Some arms of a spraying drone are 50 mm tubes that carry their rotor drive underneath, and this part joins the two. Measured from where the rotor's axis crosses the tube's (x outward, z down toward the rotor), the tube ends at x = 52 and has a 3.1 mm set-screw hole in its +y side at x = 38; the drive's 76 mm wide box lies on the plane z = 29, with M4 threads at x = -57 and 44, y = ±33.5; its cable plug passes at x = -44 inside a grommet flange 32 mm across; and a lamp lens with a 49.85 mm spigot closes the outer end at x = 62, held by an M3 screw at z = -35. It bears 330 N of thrust along z and 15 N m about z, in rain and spray, and 600 are needed a year.

The part has to grip a round tube and give a flat seat to a box. Both run along x, so one extruded 6061-T6 section does it: a 56 mm ring, a deck 76 mm wide and 3 mm thick, and a 26 mm rib opposite. It is sawn to 128 mm and bored to 50.15 mm, and holds 118 mm of tube.

A 2 mm slit through the rib lets two M4 screws pinch the tube. The slit runs into an 8 mm cross slot, which frees both jaws and leaves a closed ring at the outer end, where the lens needs a round bore. An M3 set screw in the tube's hole fixes its angle.

A 33 mm hole in the deck clears the grommet. A groove 5 mm wide and 1 mm deep across the deck lets water out from round the plug. There are also 3 mm drains and two slots in each flank.

CAD program (CadQuery, mm):

```python
"""Hanging clamp, in the brief's axes: +z, called UP here, points down to the rotor once fitted."""

import math
import cadquery as cq

PITCH = {3: 0.5, 4: 0.7, 5: 0.8, 6: 1.0}             # metric coarse threads
CLEAR = {3: 3.4, 4: 4.5, 5: 5.5, 6: 6.6}
LEAD_IN = 0.5
CLOCK_X = (65, 38)
CLAMP_X, CLAMP_D, CLAMP_BORE, DECK_Z, DECK_T = (-66, 62), 56, 50.15, 29, 3
RIB_W, RIB_Z, RIB_NOTCH, PINCH_X, PINCH_Z = 26, -42, (34, 50), (-46, 27), -35
SLIT_W, SLIT_SAW, SLIT_X, SLIT_Z, CROSS_SLOT = 2, 63, 27, -55.5, (8, -22)       # the slit runs out into a cross slot, which frees both jaws
VENT_X, VENT, DRAIN_X, DRAIN_D = (-38, 20), (5, 20), (-20, -9, 2), 3
LEAD_X = -44
DECK_HOLE = 33
DECK_DRAIN = (5, 1)                                             # lets water out from round the plug of a hanging drive
BOX_W = 76
BOX_SCREWS = [(x, s * 33.5) for x in (-57, 44) for s in (1, -1)]
LENS_SCREW_Z = -35
LENS_MOUTH = 1


def block(x, z):
    """A box between the given limits, as wide as the deck."""
    return (
        cq.Workplane("XY")
        .box(x[1] - x[0], BOX_W, z[1] - z[0], centered=(False, True, False))
        .translate((x[0], 0, z[0]))
    )


def clamp_body():
    r, neck, rib = CLAMP_D / 2, 42 / 2, RIB_W / 2
    neck_z = math.sqrt(r**2 - neck**2)
    rib_z = -math.sqrt(r**2 - rib**2)
    deck_z = DECK_Z - DECK_T
    return (
        cq.Workplane("YZ", origin=(CLAMP_X[0], 0, 0))
        .moveTo(-BOX_W / 2, DECK_Z)
        .lineTo(BOX_W / 2, DECK_Z)
        .lineTo(BOX_W / 2, deck_z)
        .lineTo(neck, deck_z)
        .lineTo(neck, neck_z)
        .threePointArc((r, 0), (rib, rib_z))
        .lineTo(rib, RIB_Z)
        .lineTo(-rib, RIB_Z)
        .lineTo(-rib, rib_z)
        .threePointArc((-r, 0), (-neck, neck_z))
        .lineTo(-neck, deck_z)
        .lineTo(-BOX_W / 2, deck_z)
        .close()
        .extrude(CLAMP_X[1] - CLAMP_X[0])
        .edges("|X")
        .filter(lambda e: e.Center().z < DECK_Z - 1)
        .fillet(1.5)
    )


PINCH_SEAT, DECK_HOLE_DEPTH = RIB_W / 2 - 4, 11

bore = (
    cq.Workplane("YZ", origin=(CLAMP_X[0], 0, 0))
    .circle(CLAMP_BORE / 2)
    .extrude(CLAMP_X[1] - CLAMP_X[0])
)
clamp = clamp_body().cut(bore)
for end, size in (("<X", LEAD_IN), (">X", LENS_MOUTH)):
    clamp = clamp.faces(end).edges(cq.selectors.RadiusNthSelector(1)).chamfer(size)

# rib notch, cross slot and deck drain
clamp = (
    clamp
    .cut(block(RIB_NOTCH, (RIB_Z, -CLAMP_D / 2)))
    .cut(block((RIB_NOTCH[0], RIB_NOTCH[0] + CROSS_SLOT[0]), (RIB_Z, CROSS_SLOT[1])))
    .cut(block((LEAD_X - DECK_DRAIN[0] / 2, LEAD_X + DECK_DRAIN[0] / 2), (DECK_Z - DECK_DRAIN[1], DECK_Z)))
)

slit = (
    cq.Workplane("XZ")
    .center(SLIT_X - 60, SLIT_Z)
    .slot2D(120 + SLIT_SAW, SLIT_SAW)
    .extrude(SLIT_W / 2, both=True)
)
vents = (
    cq.Workplane("XZ")
    .pushPoints([(x, 0) for x in VENT_X])
    .slot2D(VENT[1], VENT[0], 90)
    .extrude(BOX_W, both=True)
)
deck_hole = (
    cq.Workplane("XY", origin=(LEAD_X, 0, DECK_Z))
    .circle(DECK_HOLE / 2)
    .extrude(-DECK_HOLE_DEPTH)
)
clamp = clamp.cut(slit).cut(vents).cut(deck_hole)

box_screws = (
    cq.Workplane("XY", origin=(0, 0, DECK_Z))
    .pushPoints(BOX_SCREWS)
    .circle(CLEAR[4] / 2)
    .extrude(-(DECK_T + 1))
)
# drains, and the M3 clocking screw with a drain opposite
drains = (
    cq.Workplane("XZ")
    .pushPoints([(x, 0) for x in (*DRAIN_X, CLOCK_X[1])])
    .circle(DRAIN_D / 2)
    .extrude(BOX_W / 2, both=True)
)
clamp = clamp.cut(box_screws).cut(drains)

# M4 pinch screws: head seat, clearance, thread
pinch = [(x, PINCH_Z) for x in PINCH_X]
seats = (
    cq.Workplane("XZ", origin=(0, PINCH_SEAT, 0))
    .pushPoints(pinch)
    .circle(7.5 / 2)
    .extrude(-(RIB_W / 2 - PINCH_SEAT))
)
clearance = cq.Workplane("XZ").pushPoints(pinch).circle(CLEAR[4] / 2).extrude(-RIB_W / 2)
threads = cq.Workplane("XZ").pushPoints(pinch).circle(4 / 2).extrude(RIB_W / 2)
clamp = clamp.cut(seats).cut(clearance).cut(threads)

# M3 lens screw, with its tapping drill running on past the thread
lens_screw = (
    cq.Workplane("YZ", origin=(CLAMP_X[1], 0, LENS_SCREW_Z))
    .circle(3 / 2)
    .extrude(-7.5)
)
lens_drill = (
    cq.Workplane("YZ", origin=(CLAMP_X[1], 0, LENS_SCREW_Z))
    .circle((3 - PITCH[3]) / 2)
    .extrude(-(7.5 + 3 * PITCH[3]))
)
clamp = clamp.cut(lens_screw).cut(lens_drill)

result = clamp
```
